A brake lining, a ring of 96 x 76 mm, rubs on this part at up to 15 m/s and presses with 0.25 MPa. The part lies on the flat, machined face of an iron end shield, which is 142 mm across and has a 58 mm well in its middle; a rotor collar of 53 mm turns in that well. Three M6 screws pass through on a 112 mm circle, evenly spaced, and round each of them a hollow foot, 12 mm across, presses the part down with 8.3 kN. It has to pass 11.5 Nm from the lining, and as much again from the feet, on to the shield. The brake may stand for weeks in damp air and must not rust to its lining. 3,000 a year.

The lining needs a flat face that stays clean in damp air, and bare iron would rust under it. I use a flat ring of ferritic stainless sheet, 2 mm thick, laser cut and deburred. The shield backs it everywhere under the lining, so it needs no stiffness of its own.

It covers the shield's face out to 142 mm. The 60 mm bore clears the turning collar by 3.5 mm. Three holes of 6.6 mm pass the M6 screws.

Each foot presses on about 79 mm², so the sheet sees 105 MPa, which it bears. Friction under the feet holds 3 x 8,300 x 0.15 x 0.056 = 209 Nm, far over the 23 Nm in all. The screws alone locate the plate, with 0.3 mm of play to each side, which a plain flat ring tolerates.

The model, in FreeCAD:

```python
"""Friction plate."""

from math import cos, radians, sin

import FreeCAD as App
import Part
from FreeCAD import Vector

screw_r = 56
screw_clear = 6.6
screw_angles = (90, 210, 330)
plate_d, plate_bore, plate_t = 142, 60, 2


def polar(r, angle):
    return r * cos(radians(angle)), r * sin(radians(angle))


def around(r, angles):
    return [polar(r, a) for a in angles]


plate = Part.makeCylinder(plate_d / 2, plate_t)
holes = [Part.makeCylinder(plate_bore / 2, plate_t + 2, Vector(0, 0, -1))]
for x, y in around(screw_r, screw_angles):
    holes.append(Part.makeCylinder(screw_clear / 2, plate_t + 2, Vector(x, y, -1)))

result = plate.cut(holes)
Part.show(result)
```
